In a rotary oil union the rotor hangs inside a fixed steel housing. This part holds it up and turns with it, sliding on a ledge of the housing. 150 a year.

Heights are from the rotor's top face:
- Rotor: 80 mm across, with two M8 threads, 18 mm deep, on a 44 mm circle.
- Ledge: 0.2 mm below the rotor's top, running out from an 80 mm bore to a 93 mm recess.
- A steel bar 85 mm wide crosses the recess, its flat underside 11.8 mm up. Nothing may touch it. On either side of the bar the recess is open, by up to 4 mm.
- Load: the rotor with its hose ends, under 25 kg. The oil pressure on the rotor is balanced.
- Motion: slow, either way, without end. It cannot be reached for greasing.

Steel sliding on a steel ledge without fresh grease would gall, so the cap is phosphor bronze. The load is small, and a plain disc does the job.

At 92 mm across it overlaps the ledge by 6 mm all round and clears the recess by 0.5 mm. It is 10 mm thick, which leaves 1.8 mm under the steel face above. A raised screw head would not fit there, so both M8 holes are countersunk at 90° to 18 mm and the heads lie flush.

The disc is cut from plate, then drilled and countersunk. Tumbling takes off the burrs, which would otherwise score the ledge or break loose near the seals. The 0.2 mm between cap and ledge comes from the rotor's length, so the disc needs no close thickness.

The model, in FreeCAD:

```python
"""Rotor cap."""

from math import cos, radians, sin, tan

import FreeCAD as App
import Part
from FreeCAD import Vector

CLEAR = {8: 9, 10: 11, 12: 13.5, 16: 17.5, 20: 22}  # clearance holes
SINK_D = 18
UNION_CAP = (92, 10)


def circle(d, angles):
    return [(d / 2 * cos(radians(a)), d / 2 * sin(radians(a))) for a in angles]


ROTOR_SCREWS = circle(44, (0, 180))

result = Part.makeCylinder(UNION_CAP[0] / 2, UNION_CAP[1])
sink_depth = SINK_D / 2 / tan(radians(90 / 2))
for x, y in ROTOR_SCREWS:
    hole = Part.makeCylinder(CLEAR[8] / 2, UNION_CAP[1] + 2, Vector(x, y, -1))
    sink = Part.makeCone(0, SINK_D / 2, sink_depth, Vector(x, y, UNION_CAP[1] - sink_depth))
    result = result.cut(hole).cut(sink)

Part.show(result)
```
